Dust and splashes must stay out of a robot joint where its plastic cap meets the cast housing. The seam is a flat oval, about 194 x 177 mm outside, and the housing's machined land there is about 6 mm wide. The cap's outer rim, 1 mm thick, rests directly on the land. Behind that rim, up to 3.5 mm from the outside, the cap's edge stays 1.6 mm above the land, and this seal has to fill that gap. Four small screws pull the cap down, so the seal must yield easily. It stays on the housing when the cap is taken off for service. Quantity: 1,200 a year.

Small screws and a thin plastic cap cannot squeeze solid rubber, so this is soft foam sheet, 2.5 mm thick, with closed cells: open ones would let splashes soak through. The cap presses it to 1.6 mm, a squeeze of 36 %. The rim stops on metal, so the squeeze does not depend on how hard the screws are tightened.

The seal is a closed oval band that follows the seam. Along the sides its outer edge starts 1.6 mm inside the skin, which keeps it 0.6 mm clear of the rim. At the two ends the rim stands aslant on the land, because the seam slants by 25° across the joint, and only 0.3 mm is left: at the upper end right on the land, where foam can get under the rim, and at the lower end 1.6 mm above it. The seal has to be laid with a template that sits on the skin, so that no foam is trapped under the rim. The band is 5 mm wide, and up to 5.6 mm at the ends. The cap presses only its outer 1.9 mm, and 1.7 and 2.5 mm at the upper and lower end. The rest gives the adhesive a broad hold on the land and keeps the oval from twisting while it is laid. The inner edge hangs over the land by 0.6 mm, and by 1.1 mm at the lower end, where it touches nothing.

A steel-rule die cuts the whole outline in one stroke, with no joint to leak.

The part in build123d (millimetres):

```python
"""Shoulder cap gasket."""

import math
from dataclasses import dataclass
from build123d import *

SUNK = 0.15  # a countersunk head lies this far under the face
RUNNING_GAP = 0.5  # between two links
BOARD = 1.6


@dataclass(frozen=True)
class Coupling:
    """A link's neck takes the next piece's spigot on a ledge; a dowel in the ledge clocks it, and a rubber ring hides the radial screws."""
    name: str
    r: float  # outside of the ring
    band: float  # width of the ring
    rubber: float
    wall: float
    ledge: float
    spigot_wall: float
    screws: tuple  # count, thread, length
    dowel: tuple  # diameter, length

    neck_r = property(lambda c: c.r - c.rubber)
    socket_r = property(lambda c: c.neck_r - c.wall)
    room_r = property(lambda c: c.socket_r - c.ledge)
    neck = property(lambda c: c.band - RUNNING_GAP)
    row = property(lambda c: round(1.12 * c.screws[1] + SUNK + 1, 2))  # as near the root as the countersink can work, which leaves the most metal toward the rim


LARGE = Coupling("Shoulder", 90, 16, 3, 6, 8, 11, (24, 5, 16), (4, 10))
BEARING_WIDTH = 7  # rotor bearings, series 618
PRELOAD = (1.2, 1.8)  # wave spring under the front bearing: fitted and free height
XT90 = (-10.9, 5.2, 14)
CORE_GAP = 0.8
ENCODER_RING, ENCODER_GAP = (5, 3), 0.5  # wall and height; air to the reader
READER_LEDGE = 4.5
TAIL_WIDTH = 4  # tail bearing, series 617
TAIL_PLATE = 5
BOARD_BOSS = (6.5, 2.4)
CAP_GASKET, CAP_REBATE, CAP_RIM = 2.5, 1.6, 1  # a cap's rim lands on the milled seam, and the rebate behind it squeezes the foam
CAP_DRAW = 0.2  # air under a cap's screw bosses, by which the screws spring its rim onto the seam


@dataclass(frozen=True)
class Lead:
    """A length of harness: two power cores, and between them a line with the bus, both stop channels and a release core for each brake further on."""
    core: float
    line: float
    ways: int

    pitch = property(lambda lead: (lead.core + lead.line) / 2 + CORE_GAP)


THICK = Lead(4, 2.6, 10)


@dataclass(frozen=True)
class Module:
    """One size of joint module. Its axis is z, the output looks down, the cap up, and the branch along x from z = 0."""
    name: str
    coupling: Coupling
    out: float  # branch axis to the output flange's face
    branch: float  # joint axis to the branch's ledge
    belly_r: float
    top: tuple  # the cap's end: radius, height, edge radius
    blend: tuple  # run of the branch's blend toward the output and toward the cap
    slant: tuple  # the cap's seam: height on the axis, slope
    recess: tuple  # half width, depth
    wall: float
    cap_wall: float
    cap_side: float
    floor: float  # bottom of the room round the motor's sleeve
    sleeve_r: float
    roller: tuple  # crossed roller bearing: outside, width, inner ring's outside, pilot
    roller_screws: tuple  # count, thread, length, circle
    flange_screws: tuple
    gear: tuple  # size, ratio, rated and peak torque
    spline: tuple  # circular spline: outside, width, pitch circle
    spline_screws: tuple
    cup: tuple  # flexspline: length below the teeth, boss, bore, boss thickness, threaded clamp ring
    cup_screws: tuple
    cup_pins: tuple
    keepers: tuple  # two screws that keep the clamp ring in the cup: thread, length
    front: tuple  # thickness of the front plate, of the bulkhead
    seal: tuple  # outside, width
    track: float  # of the seal on the rotor shaft; the front bearing passes over it without touching
    journal: tuple  # rotor shaft: diameter, bore, bearing's outside
    press: float  # on the radius, under the wave generator
    spring: tuple  # waves, strip, newtons as fitted
    snap: tuple  # snap ring: groove's diameter, width, thickness
    motor: tuple  # outside, stack, end winding, bore, rotor's bore, bare rim
    rear: float  # rear plate's face above the windings
    rear_screws: tuple  # count, thread, length
    brake: tuple  # outside, height, length of its screws, thread of the hub's set screws
    tube: tuple  # outside, wall, tail bearing's outside, width of the seal in the rotor shaft
    tube_snap: tuple  # snap ring under the output encoder ring
    bay: float  # width of the four bays between the rear plate's pillars
    post_r: float
    post: float  # length of the spacers under the cap
    lead: tuple  # motor leads: diameter, radius at which they rise
    board: tuple  # radius, flat
    bridge: tuple  # the power stage and its thermal pad: distance from the axis, width, length
    plugs: tuple  # distance from the axis at which the cables meet the plugs: from the tube, to the branch, from the motor
    mates: tuple  # the harness's power plugs, at the tube and at the branch
    leads: tuple  # and its lengths, in the same order
    bus: tuple  # the signal line's sockets: distance of the tube's from the axis, place of the branch's
    line_tie: float  # the signal line is tied down this far beside the cores
    drop: float  # a lead's service loop lies this far from the axis, clear of the sleeve

    end = property(lambda j: j.coupling.band - j.out)
    race = property(lambda j: j.end + 1)
    shoulder = property(lambda j: j.race + j.roller[1])
    teeth = property(lambda j: j.shoulder - 1 + j.cup[0])
    gear_top = property(lambda j: j.teeth + j.spline[1])
    bulkhead = property(lambda j: j.gear_top + j.front[0])
    hub_r = property(lambda j: j.motor[3] / 2 + 0.5)
    cam_r = property(lambda j: j.track / 2 - 0.5)
    cup_top = property(lambda j: j.shoulder - 1 + j.cup[3])
    cup_seat = property(lambda j: j.cup_top + j.cup[4] - j.cup_screws[2])
    spring_seat = property(lambda j: j.gear_top + j.seal[1] + 2)
    front_bearing = property(lambda j: j.spring_seat + PRELOAD[0])
    stack = property(lambda j: j.bulkhead + j.front[1] + 1 + j.motor[2])
    windings = property(lambda j: j.stack + j.motor[1] + j.motor[2])
    sleeve_top = property(lambda j: j.windings + 3)
    rear_top = property(lambda j: j.windings + j.rear)
    rear_bearing = property(lambda j: j.rear_top - BEARING_WIDTH)
    hub_z = property(lambda j: j.rear_top + j.snap[2])
    brake_top = property(lambda j: j.rear_top + j.brake[1])
    motor_ring = property(lambda j: j.brake_top + 0.5)
    reader = property(lambda j: j.motor_ring + ENCODER_RING[1] + ENCODER_GAP)
    output_ring = property(lambda j: j.reader + BOARD + ENCODER_GAP)
    tail = property(lambda j: j.output_ring + ENCODER_RING[1] + 0.5)
    pillar_r = property(lambda j: j.brake[0] / 2 + 0.5)
    reader_r = property(lambda j: j.pillar_r + READER_LEDGE)
    tail_r = property(lambda j: j.post_r + 5)
    tube_bore = property(lambda j: j.tube[0] - 2 * j.tube[1])
    board_z = property(lambda j: j.tail + TAIL_PLATE + BOARD_BOSS[1])
    face = property(lambda j: Pos(0, 0, j.board_z + BOARD))
    post_top = property(lambda j: j.board_z + BOARD + j.post + CAP_DRAW)
    rotor_bearing = property(lambda j: (j.journal[0], j.journal[2], BEARING_WIDTH))
    tail_bearing = property(lambda j: (j.tube[0], j.tube[2], TAIL_WIDTH))
    barrel = property(lambda j: ((j.coupling.r, j.end), (j.belly_r, -15), j.top[:2]))
    seam = property(lambda j: Plane(Pos(0, 0, j.slant[0]) * Rot(0, -j.slant[1], 0)))
    neck = property(lambda j: Pos(j.branch, 0, 0) * Rot(0, 90, 0))


SHOULDER = Module(
    "Shoulder", LARGE, out=115, branch=100, belly_r=92, top=(83, 144, 10), blend=(8, 22), slant=(82, 25), recess=(56, 4),
    wall=6, cap_wall=3, cap_side=3.5, floor=-30, sleeve_r=68, roller=(157, 31, 112, 68), roller_screws=(12, 6, 35, 146), flange_screws=(12, 8, 20, 92),
    gear=(40, 160, 382, 841), spline=(135, 17, 101.6), spline_screws=(16, 6, 35, 120), cup=(28.6, 64, 32, 8, 10), cup_screws=(8, 10, 30, 50),
    cup_pins=(4, 6, 20, 56), keepers=(3, 16), press=0.02, spring=(6, 0.5, 100), snap=(38.5, 2.3, 1.5), track=38, tube_snap=(24, 1.75, 1.2),
    front=(7, 13), seal=(52, 7), journal=(40, 33, 52), motor=(115, 33, 6.5, 87, 72, 2.8), rear=10, rear_screws=(4, 4, 16), brake=(88, 26, 35, 4),
    tube=(25, 2, 32, 4), bay=38, post_r=54, post=35, lead=(3.2, 50), board=(70, 63), bridge=(33, 22, 44), plugs=(22, 57, 55),
    mates=(XT90, XT90), leads=(THICK, THICK), bus=(38, (28, 20.5)), line_tie=15, drop=84)


def corners(points):
    """The plain corners of an outline; a third number on a point is its chamfer."""
    out = []
    for before, point, after in zip([points[-1], *points], points, [*points[1:], points[0]]):
        if len(point) == 2:
            out.append(point)
            continue
        for other in (before, after):
            share = point[2] / math.dist(point[:2], other[:2])
            out.append(tuple(p + (o - p) * share for p, o in zip(point[:2], other)))
    return [p for p, q in zip(out, [*out[1:], out[0]]) if math.dist(p, q) > 1e-6]


def half_section(points):
    """The sketch of a turned shape, from (radius, z) points."""
    return Face(Wire.make_polygon([(r, 0, z) for r, z in corners(points)]))


def closed(curve, *points):
    """The sketch bounded by a curve and by straight lines from its end, through (x, z) points, to its start."""
    way = [curve @ 1, *(Vector(x, 0, z) for x, z in points), curve @ 0]
    return Face(Wire([curve, *Wire.make_polygon(way, close=False).edges()]))


def pierced(outline, *openings):
    return outline.cut(*openings).faces()[0]


def drill(patterns):
    """Cuts patterns of holes into the piece that is being built."""
    for h in patterns:
        r = h.d / 2
        mouth = [(r, 0)]
        if h.tap:
            mouth = [(r, -h.thread), (h.tap / 2, -h.thread), (h.tap / 2, 0)]
        if h.counterbore:
            mouth = [(r, -h.counterbore[1]), (h.counterbore[0] / 2, -h.counterbore[1]), (h.counterbore[0] / 2, 0)]
        if h.countersink:
            mouth = [(r, r - h.countersink / 2), (h.countersink / 2 + 0.2, 0)]
        point = 0 if h.flat else r / math.tan(math.radians(h.point / 2))
        section = half_section([(0, -h.depth - point), (r, -h.depth), *mouth[:-1], (mouth[-1][0], 0.2), (0, 0.2)])
        cutter = Solid.revolve(section, 360, Axis.Z)
        add([place * cutter for place in h.places], mode=Mode.SUBTRACT, clean=False)


def barrel_arc(barrel, inset=0):
    return Edge.make_three_point_arc(*[(inset - r, 0, z) for r, z in barrel])


def barrel_radius(barrel, z):
    arc = barrel_arc(barrel)
    return math.sqrt(arc.radius ** 2 - (z - arc.arc_center.Z) ** 2) - arc.arc_center.X


def barrel_section(barrel, inset=0, low=None, high=None, edge=0, foot=0):
    """Half section of a bellied barrel, or of the room inside it; edge rounds its top and foot its bottom."""
    low, high = barrel[0][1] if low is None else low, barrel[2][1] if high is None else high
    face = closed(barrel_arc([(barrel_radius(barrel, z), z) for z in (low, (low + high) / 2, high)], inset), (0, high), (0, low))
    for radius, row in ((edge, -1), (foot, 0)):
        if radius:
            face = face.fillet_2d(radius, [face.vertices().group_by(Axis.Z)[row].sort_by(Axis.X)[0]])
    return face


def seam_sketch(j, inset, height=0):
    """The barrel's section in the seam's plane, or at a height above it."""
    plane = j.seam.offset(height)
    return plane.to_local_coords((Solid.revolve(barrel_section(j.barrel, inset), 360, Axis.Z) & Face.make_rect(500, 500, plane)).faces()[0])


def cap_gasket_sketch(j):
    return pierced(*(seam_sketch(j, inset, CAP_REBATE / 2) for inset in (CAP_RIM + 0.6, j.wall + 0.6)))


j = SHOULDER
sketch = cap_gasket_sketch(j)
thickness = CAP_GASKET
patterns = ()

with BuildPart() as piece:
    extrude(sketch, thickness, dir=(0, 0, 1))
    drill(patterns)

result = piece.part
```
